The hinge edge of a cabinet door is a folded steel strip with a 6 mm pivot pin at each end. Each pin needs a second support inside the strip. One design must serve both ends: 8,000 a year.

Measure from the outside of the strip's end plate (1.21 mm thick, 6.3 mm hole), inward along the pin. The pin's axis is 6.8 mm from the strip's inner face and 5.3 mm from its side flange.

Upper end: the pin slides 8.5 mm inward. A 2 mm cross pin rests against the end plate, and your part must stop it at full travel. A second cross pin, its inner side at 16.2 mm, presses on a spring 24 mm long, which needs a seat.

Lower end: a fixed pin, 16 mm long inside, is kept by a clip lying at 13.5 mm.

Side load at each pin is about 20 N.

One U-shaped bracket does all three jobs: bearing, travel stop and spring seat. It is 1.21 mm DC01, spot welded to the strip by its base.

The near leg starts at 11.7 mm. From the end plate's inner face that leaves 10.5 mm, so a 2 mm cross pin travels 8.5 mm and stops. At the lower end the bracket is not turned over, so its other leg stands nearest the end plate, 0.6 mm short of the clip, and retains it. The far leg's inner face is at 40.2 mm, 24 mm beyond the second cross pin, and seats the spring.

The legs are 12.5 mm high and the bracket 18 mm wide. Its holes stand 4.5 mm off centre, which keeps its edge 0.8 mm clear of the side flange. The strip's bend there has an inside radius of 1.2 mm, though, so a square-edged base would lap 0.4 mm onto it and sit 0.08 mm high on that side. The bracket's outer edge there therefore has a 0.5 mm chamfer, which begins 0.08 mm short of the bend. It runs the whole length of the blank and is cut before folding.

The 6.3 mm holes must line up for the pin to slide, so they are drilled through both legs after forming; the blank is laser cut. A pin through them and the end plate lines the bracket up for welding; a 10.5 mm spacer on that pin, between end plate and bracket, sets its place along the pin.

CAD program (CadQuery, mm):

```python
"""Pin guide. Spot welded inside each end of the hinge strip, located by a pin through its holes; y runs inward from the outside of the strip's upper end plate; at the lower end it runs toward the end plate."""

import cadquery as cq

DEPTH = 600
SHEET = 1.21
FRONT = -DEPTH / 2
PIVOT_Y = FRONT + 8
PIN_HOLE = 6.3
PIN_STROKE = 8.5
SPRING_PIN_D = 2
PIN_SPRING = {"wire": 0.8, "outer": 8.2, "active_coils": 13, "free_length": 39, "fitted_length": 24}  # 10 to 16 N
GUIDE_TOP = SHEET + SPRING_PIN_D + PIN_STROKE  # these three from the strip's upper end face, inward
CROSS_PIN_Z = (SHEET + SPRING_PIN_D / 2, GUIDE_TOP + 3.5)
GUIDE_BOTTOM = CROSS_PIN_Z[1] + SPRING_PIN_D / 2 + PIN_SPRING["fitted_length"] + SHEET
GUIDE_WIDTH, GUIDE_LEG, GUIDE_OFFSET = 18, 12.5, 4.5
GUIDE_CHAMFER = 0.5  # clears the strip's bend beside its side flange, which lies toward +x

length = GUIDE_BOTTOM - GUIDE_TOP

inside = (
    cq.Workplane("XY", origin=(0, GUIDE_TOP + SHEET, SHEET))
    .box(GUIDE_WIDTH, length - 2 * SHEET, GUIDE_LEG, centered=(True, False, False))
    .edges("|X and <Z")
    .fillet(SHEET)
)

guide = (
    cq.Workplane("XY", origin=(0, GUIDE_TOP, 0))
    .box(GUIDE_WIDTH, length, GUIDE_LEG, centered=(True, False, False))
    .edges("|X and <Z")
    .fillet(2 * SHEET)
    .cut(inside)
    .edges("|Y and >X and <Z")  # the chamfer follows this edge round the bends and up the legs
    .chamfer(GUIDE_CHAMFER)
    .copyWorkplane(cq.Workplane("XZ"))
    .center(GUIDE_OFFSET, PIVOT_Y - FRONT - SHEET)
    .hole(PIN_HOLE, 2 * GUIDE_BOTTOM)
)

result = guide
```
